The joint between an air chamber's rod and a truck's brake lever. Zero is the lever's pin, and distances run back toward the chamber.

The lever is 16 mm thick, takes a 12.7 mm pin and reaches back to 28 mm. It must swing freely. The rod has a 5/8-18 UNF thread from 68 mm to its end at 34 mm. A jam nut 9.5 mm high locks this part on it and must stay in front of the chamber's mounting face, at 68 mm. Screwing the part along the rod sets the pin's distance.

Thrust is 15.9 kN at most, repeated a million times, out in salt and grit. The pin may have 0.05 to 0.4 mm of play. We'll make 100,000 a year.

A fork under repeated thrust at this volume suits a drop forging in C45. The dies part midway between the arms, with 5° of draft each way, and only the working faces are cut.

The slot is milled 18 mm wide, 1 mm clear on each side of the lever, and 33 mm deep, with 4 mm corners that begin beyond the lever's end. The arms are 8 mm thick and swell to 9.5 mm at the eyes, 37 mm over both. Less the chamfers, the pin bears on 2 × 9 × 12.7 mm, or 70 MPa at full thrust. The eyes are drilled and reamed in line to 12.8 mm, for 0.1 mm of play.

The 23 mm hub ends at 53 mm. That gives 19 mm of engagement on the rod and leaves 5.5 mm between the jam nut and the mounting face.

The part in FreeCAD (millimetres):

```python
"""Clevis."""

import FreeCAD as App
import Part
from FreeCAD import Vector
from math import radians, tan

ROD_D = 15.875
PIN_HOLE = 12.8
HOLE_CHAMFER = 0.5
CLEVIS_L, CLEVIS_W, CLEVIS_T, CLEVIS_DRAFT, CLEVIS_EDGE = 42, 25, 34, 5, 2
EYE_D, EYE_T = 29, 37
FORK_GAP, FORK_DEPTH, FORK_CORNER = 18, 33, 4
HUB_D, HUB_L = 23, 11

ORIGIN = Vector(0, 0, 0)
Y, Z = Vector(0, 1, 0), Vector(0, 0, 1)


def clevis_forging(stock=0):
    """z = 0 is the pin, which lies along y; the dies part at y = 0. The hub's end has stock for facing."""
    inset = CLEVIS_T / 2 * tan(radians(CLEVIS_DRAFT))
    half = Part.makeWedge(
        -CLEVIS_W / 2, 0, -CLEVIS_L, -CLEVIS_L + inset, -CLEVIS_W / 2 + inset,
        CLEVIS_W / 2, CLEVIS_T / 2, 0, -inset, CLEVIS_W / 2 - inset,
    )
    body = half.fuse(half.mirror(ORIGIN, Y))
    body = body.makeFillet(
        CLEVIS_EDGE, [e for e in body.Edges if abs(e.CenterOfMass.y) > 1]
    )

    rim = EYE_D / 2 - EYE_T / 2 * tan(radians(CLEVIS_DRAFT))
    half_eye = Part.makeCone(EYE_D / 2, rim, EYE_T / 2, ORIGIN, Y)
    eye = half_eye.fuse(half_eye.mirror(ORIGIN, Y))
    eye = eye.makeFillet(
        CLEVIS_EDGE,
        [e for e in eye.Edges if abs(e.CenterOfMass.y) > EYE_T / 2 - 0.01],
    )

    hub = Part.makeCylinder(
        HUB_D / 2, 2 * HUB_L, Vector(0, 0, -CLEVIS_L - HUB_L - stock), Z
    )
    return body.fuse(eye).fuse(hub).removeSplitter()


def chamfered_hole(diameter, depth, start, direction):
    mouth = diameter / 2 + HOLE_CHAMFER
    hole = Part.makeCylinder(diameter / 2, depth, start, direction)
    return hole.fuse(Part.makeCone(mouth, 0, mouth, start, direction))


fork = Part.makeBox(
    2 * EYE_D, FORK_GAP, 2 * FORK_DEPTH, Vector(-EYE_D, -FORK_GAP / 2, -FORK_DEPTH)
)
fork = fork.makeFillet(
    FORK_CORNER, [e for e in fork.Edges if abs(e.CenterOfMass.x) < 0.01]
)

clevis = (
    clevis_forging()
    .cut(fork)
    .cut(chamfered_hole(PIN_HOLE, EYE_T / 2, Vector(0, -EYE_T / 2, 0), Y))
    .cut(chamfered_hole(PIN_HOLE, EYE_T / 2, Vector(0, EYE_T / 2, 0), -Y))
    .cut(chamfered_hole(ROD_D, CLEVIS_L, Vector(0, 0, -CLEVIS_L - HUB_L), Z))
    .removeSplitter()
)

result = clevis
Part.show(result)
```
